- Holds the end of a height encoder's measuring wire on a welded lifting carriage.
- Datum: the carriage plate's front face.
- The wire rises vertically 60 mm in front of that face. Its end fitting has an M4 thread and needs some sideways freedom to line up.
- The plate is flat and solid where the tab meets it.
- The tab travels 1.5 m upward, past a fixed fan that reaches to 93 mm in front of the plate.
- Load: a few newtons from the encoder's spring; 200 N if the wire snags.
- Indoor use; 300 a year.

A flat tongue does this job: laser-cut S355 plate, 6 mm thick and 24 mm wide, with its square end welded to the carriage.

A snagged wire gives 200 N x 60 mm = 12 N m at the weld. Over 144 mm³ that is 83 MPa, so the tab stays straight and the height reading stays true.

The hole is 6 mm for an M4 fitting, which leaves 1 mm all round to bring the wire upright after welding. The tongue ends 12 mm beyond the hole's centre, 72 mm from the plate, and so passes the fan with 21 mm to spare. Its two free corners are rounded to 10 mm, because hands and cables come near it.

CAD program (CadQuery, mm):

```python
"""Wire tab. Its origin is the hole's centre, on the underside; the carriage plate's front face lies at x = 60, and z points up."""

import cadquery as cq

CLEAR = {3: 3.4, 4: 4.5, 5: 5.5, 6: 6.6, 8: 9, 10: 11, 12: 13, 14: 15}
FORK_T = 6
PLATE_X = 385
WIRE_AT = (325, 128)

reach = PLATE_X - WIRE_AT[0]

tab = (
    cq.Workplane("XY", origin=(-12, 0, 0))
    .box(reach + 12, 24, FORK_T, centered=(False, True, False))
    .faces("<X")
    .edges("|Z")
    .fillet(10)
    .faces(">Z")
    .workplane(origin=(0, 0, 0))
    .hole(CLEAR[4] + 1.5)
)

result = tab
```
